Two of these a year go on the fingers of a powered hand exoskeleton. Each gives a servo's link a fixed point on the first finger cage, which is 28 mm long from hinge to hinge. With distances from the rear hinge axis, the link's bent 1 mm wire hooks in at 34 mm ahead and 14.5 mm up, past the front hinge. The cage's outer side is flat: a 1.4 mm rail centred 1.85 mm up, and on it the feet of two 1.8 mm arches. Rivet heads of 3.5 mm stand out at 0 and 28 mm. A stalled servo pulls or pushes with up to 43 N. The sideways share, away from or toward the finger, is greatest with the finger straight, at 15 N.

The hook has to hang in front of its support and above a moving hinge. An open triangle on a long bar does this with little mass. It is laser-cut from half-hard brass sheet and tinned, since it is soldered to copper wires.

The bar is 2.9 mm high, enough to lie on the rail and on most of the arch feet. It ends 1 mm short of each rivet head. The triangle stands on the front 11.6 mm of the bar, and its front leg passes about 1.3 mm clear of the front rivet's head. Its legs are 2.4 mm wide. The boss is 4.4 mm across with a 1.5 mm hole, in which the bent wire can tilt. At 1.4 mm the wire's bend, of 1 mm radius, would only just pass through the sheet.

The sheet is 1.2 mm thick. The sideways 15 N acts 10.5 mm above the bar and gives about 83 MPa on a level cut across the two feet. But the hole also stands ahead of them. On a slanting cut, from the front foot square across the triangle, the lever is 13.1 mm and the two legs offer only 4.9 mm of width: 15 x 13.1 / (4.9 x 1.2² / 6) is about 170 MPa, and the front leg takes more than its half. If it took all, 15 x 13.1 / (2.4 x 1.2² / 6) would be about 340 MPa. Half-hard brass yields at about 360 MPa. Sheet of 0.8 mm would save 0.4 mm between the fingers, but it would see about 375 MPa on the slanting cut, and could stay bent after a stall on a straight finger. A stall on a straight finger should still be tested.

The part in FreeCAD (millimetres):

```python
"""Long side plate."""

import FreeCAD as App
import Part
from FreeCAD import Vector

WIRE = 1.4
SEAM = 0.05  # solder gap
LAP = WIRE + SEAM  # centre to centre of two soldered wires
EYE_R = 1.85
PLATE_T, PLATE_BAR, PLATE_BOSS, PLATE_CORNER = 1.2, 2.4, 4.4, 0.5  # thick enough for the sideways share of a stalled servo's force
POST_BASE, POST_HOLE = 15, 1.5  # the side plate's triangle, and the hole in its apex, through which the link's bend passes
FIRST = 28
POST = (6, 14.5)
RAIL_Z = EYE_R


def truss(rear, front, triangles):
    """A bar from rear to front along a rail, and open triangles on it: the ends of each base, the apex."""
    on_bar = lambda x: Vector(x, RAIL_Z + LAP / 2, 0)
    up = Vector(0, 0, PLATE_T)
    a, b = on_bar(rear), on_bar(front)
    side, tip = Vector(0, LAP, 0), Vector(LAP, 0, 0)
    outline = Part.Wire([
        Part.LineSegment(a - side, b - side).toShape(),
        Part.Arc(b - side, b + tip, b + side).toShape(),
        Part.LineSegment(b + side, a + side).toShape(),
        Part.Arc(a + side, a - tip, a - side).toShape(),
    ])
    part = Part.Face(outline).extrude(up)

    windows = []
    for start, end, apex, _ in triangles:
        corners = [on_bar(start), on_bar(end), Vector(*apex)]
        triangle = Part.Face(Part.makePolygon(corners + corners[:1]))
        part = part.fuse(triangle.makeOffset2D(PLATE_BAR / 2).extrude(up))
        window = triangle.makeOffset2D(-PLATE_BAR / 2).extrude(up)
        upright = [e for e in window.Edges if e.BoundBox.ZLength > PLATE_T / 2]
        windows.append(window.makeFillet(PLATE_CORNER, upright))
    for window in windows:
        part = part.cut(window)

    for *_, apex, bore in triangles:
        centre = Vector(*apex)
        boss = Part.makeCylinder(PLATE_BOSS / 2, PLATE_T, centre)
        boss.rotate(centre, Vector(0, 0, 1), 225)  # seam towards the triangle
        part = part.fuse(boss).cut(Part.makeCylinder(bore / 2, PLATE_T, centre))
    return part.removeSplitter()


end = FIRST - PLATE_BAR - 1

result = truss(PLATE_BAR + 1, end, [(FIRST - POST_BASE, end, (FIRST + POST[0], POST[1]), POST_HOLE)])
Part.show(result)
```
